A toy robot is carried by an arch on its head. You design half of that arch, split along its length on the plane y = 0; the other half is the same piece turned round, so we need 120,000 a year. Datum: the top of the head at its centre, x sideways, z up, mm.

The arch stands on two sloping seats, each running from (±33.2, −3) to (±57.6, −15). In each seat is an oval hole, 23.9 along the slope by 20.7 in y, through a wall 3.3 thick. Behind the wall is a pocket 27.8 × 24.6 and 3 deep. The head's shells close round the roots from front and back. Leave at least 20 of height for a hand at the middle, and stay within 60 above the head. A tug of 90 N upwards at the middle must hold. Small hands, and mouths, will be on it.

Because the head closes round the roots, the handle needs no screws: each root has a neck with 0.15 mm of play in the hole and a 2 mm flange behind the wall.

The arch rises 38 mm and leaves 24 mm for the hand. At the top the whole bar is 16.4 mm deep and 13.8 high, rounded for a small grip, and it flares towards the seats. It is hollow, with walls of about 2 mm over the arch, since a solid bar that thick would sink as it cools. Moulding it in ABS as two open halves gives that hollow without a side core, and the halves are then welded.

With 91 mm between root centres, and the roots taken as hinged, 90 × 91/4 is 2,050 N·mm, under 10 MPa in the bar. The weld has to be tested. It is made by ultrasound, and two flat rims would spread the heat over the whole 2 mm wall and bond only in patches. So a ridge 0.4 mm high and 0.8 mm wide, which melts first, runs along the middle of the rim of both walls, on the pegs' side only, so that it meets the twin's flat rim. Spread over the wall, its 0.16 mm² makes a film of 0.08 mm at most, which the play at the necks takes up. It starts about 3 mm above the seats; below that the head's shells hold the halves together. Two pegs on one side and two sockets on the other make the piece fit its own twin and line up the halves for welding.

CAD program (CadQuery, mm):

```python
"""Handle half. Two of these, face to face, are welded to one handle: pegs on the right, sockets on the left.
The top of the head, the brief's datum, is at z = 237 here."""

import math
import cadquery as cq

RIB = 1.3
DRAFT, RIB_DRAFT = 1, 0.6
LEAD_IN = 0.4
LUG_T = 2
HANDLE_ROWS = ((57.6, 222, 33.2, 234, 12), (56.2, 226.5, 37.2, 235, 10.2), (54.2, 233.5, 38.2, 238.2, 9), (49.6, 245, 35.8, 243.8, 8.5),
               (40.5, 257.7, 29.8, 250.3, 8.3), (29, 266.9, 21.5, 255.9, 8.2), (15, 273, 11, 259.9, 8.2), (0, 275, 0, 261.2, 8.2))
HANDLE_WALL, HANDLE_LEDGE, HANDLE_NECK = 2, 1.8, 3.3
HANDLE_PEGS, HANDLE_PEG_D, HANDLE_PEG_L = ((13, 266.4), (42.7, 244.4)), 2, 3
HANDLE_RIDGE_H = 0.4  # its flanks stand at 45 degrees, so it is twice as wide
BACK = cq.Vector(0, 1, 0)


def tan(degrees):
    return math.tan(math.radians(degrees))


def polar(radius, degrees):
    return radius * math.cos(math.radians(degrees)), radius * math.sin(math.radians(degrees))


def taper(start, end, d, draft):
    """A round pin that is d across at its start and grows by the draft."""
    way = cq.Vector(end) - cq.Vector(start)
    return cq.Solid.makeCone(d / 2, d / 2 + way.Length * tan(draft), way.Length, cq.Vector(start), way)


def pins(spots, y0, y1, d, draft):
    return cq.Compound.makeCompound([taper((x, y0, z), (x, y1, z), d, draft) for x, z in spots])


def bores(spots, mouth, end, d, draft=RIB_DRAFT):
    """Cored holes that narrow by the draft, with a lead-in at the mouth."""
    lead = mouth + math.copysign(LEAD_IN, end - mouth)
    return cq.Workplane(obj=pins(spots, lead, end, d, -draft)).union(pins(spots, lead, mouth, d, 45))


def faired(rows, t):
    """The row at place t on a smooth curve through all rows."""
    k = min(max(int(t), 0), len(rows) - 2)
    b, c, f = rows[k], rows[k + 1], t - k
    a = rows[k - 1] if k else [2 * p - q for p, q in zip(b, c)]
    d = rows[k + 2] if k + 2 < len(rows) else [2 * q - p for p, q in zip(b, c)]
    return [q + f * (r - p + f * (2 * p - 5 * q + 4 * r - s + f * (3 * (q - r) + s - p))) / 2 for p, q, r, s in zip(a, b, c, d)]


def handle_root(side):
    """The plane on which the handle stands, facing out of the head, and the root's half axes."""
    outer_x, outer_z, inner_x, inner_z, half_depth = HANDLE_ROWS[0]
    outer, inner = cq.Vector(side * outer_x, 0, outer_z), cq.Vector(side * inner_x, 0, inner_z)
    across = outer - inner
    return cq.Plane((outer + inner) / 2, across, across.cross(BACK) * side), across.Length / 2, half_depth


def root_slab(side, low, high):
    """A slab across the handle's root. Away from the parting its faces are drafted, so that the head's ledge grows thicker."""
    plane, a, b = handle_root(side)
    far = 2.5 * b
    leans = [far * tan(DRAFT) * (-1 if abs(level + HANDLE_NECK) < 0.5 else 1) for level in (low, high)]
    section = [(0, low), (far, low + leans[0]), (far, high + leans[1]), (0, high), (-far, high + leans[1]), (-far, low + leans[0])]
    return cq.Workplane(cq.Plane(plane.origin, plane.yDir, plane.xDir)).polyline(section).close().extrude(a + 6, both=True)


def root_disc(side, grow, low, high):
    plane, a, b = handle_root(side)
    return (
        cq.Workplane(plane)
        .workplane(offset=low - 1)
        .ellipse(a + grow, b + grow)
        .extrude(high - low + 2)
        .intersect(root_slab(side, low, high))
    )


def handle_bar(depth):
    """The front half of the handle's bar, or the hollow so deep inside it."""
    rows = [*HANDLE_ROWS, *((-a, b, -c, d, e) for a, b, c, d, e in HANDLE_ROWS[-2::-1])]
    sections = []
    for k in range(2 * len(rows) - 1):
        outer_x, outer_z, inner_x, inner_z, half_depth = faired(rows, k / 2)
        outer, inner = cq.Vector(outer_x, depth / 4, outer_z), cq.Vector(inner_x, depth / 4, inner_z)
        across = (outer - inner).normalized()
        root = max(1 - min(k, 2 * len(rows) - 2 - k) / 4, 0) ** 2
        flare, end = 1.1 * depth * root, math.copysign(root, outer_x)  # the hollow doesn't follow the flare
        outer, inner = outer - across * (depth + flare), inner + across * (depth + 1.8 * flare)
        middle, deep = (outer + inner) / 2 - across.cross(BACK) * end * depth, half_depth - 0.75 * depth - flare
        arch = [middle + (outer - inner) / 2 * x - BACK * deep * y for x, y in (polar(1, 22.5 * i) for i in range(9))]
        ways = [(across * -tan(2 * DRAFT) + BACK * side) * deep * (math.pi / 8) for side in (-1, 1)]
        sections.append(cq.Wire.assembleEdges([
            cq.Edge.makeSpline(arch, tangents=ways, parameters=[float(i) for i in range(9)], scale=False),
            cq.Edge.makeLine(arch[-1], arch[0]),
        ]))
    return cq.Workplane(obj=cq.Solid.makeLoft(sections))


sockets = [(-x, z) for x, z in HANDLE_PEGS]

# necks and flanges
roots = cq.Workplane()
for side in (1, -1):
    neck = root_disc(side, -HANDLE_LEDGE, -HANDLE_NECK - 1, 0.5)
    flange = root_disc(side, 0, -HANDLE_NECK - LUG_T, -HANDLE_NECK - 0.05)
    roots = roots.add(neck.union(flange))
front = cq.Workplane("XZ", origin=(0, 0, 250)).rect(200, 200).extrude(50)
roots = roots.combine().intersect(front)

room = (
    handle_bar(HANDLE_WALL)
    .cut(pins(sockets, 1, -12, HANDLE_PEG_D + 2 * RIB, DRAFT))
    .cut(pins(HANDLE_PEGS, 1, -12, HANDLE_PEG_D + RIB, DRAFT))
)

# the ridge melts in welding; only on the pegs' side, where it meets the twin's flat rim
ridges = []
rims = [(cq.Vector(a, 0, b), cq.Vector(c, 0, d)) for a, b, c, d, _ in HANDLE_ROWS[1:]]
for wall in (rims, [pair[::-1] for pair in rims]):  # the outer wall, then the inner
    path = cq.Edge.makeSpline([near + (far - near).normalized() * (HANDLE_WALL / 2) for near, far in wall])
    ridges.append(
        cq.Workplane(cq.Plane(path.startPoint(), BACK, path.tangentAt(0)))
        .polyline([(HANDLE_RIDGE_H, 0), (-0.1, HANDLE_RIDGE_H + 0.1), (-0.1, -HANDLE_RIDGE_H - 0.1)])  # its foot is sunk 0.1 into the rim
        .close()
        .sweep(path)
    )

half = handle_bar(0)
for side in (1, -1):
    half = half.cut(root_slab(side, -1, 0.05))
half = half.union(roots).cut(room)
for side in (1, -1):
    half = half.cut(root_disc(side, -HANDLE_LEDGE - HANDLE_WALL, -HANDLE_NECK - LUG_T - 1, -1.2))
half = half.union(pins(HANDLE_PEGS, 0, HANDLE_PEG_L, HANDLE_PEG_D, -2))
for ridge in ridges:
    half = half.union(ridge)
half = half.cut(bores(sockets, 0, -HANDLE_PEG_L - 1.5, HANDLE_PEG_D + 0.1))

result = half
```
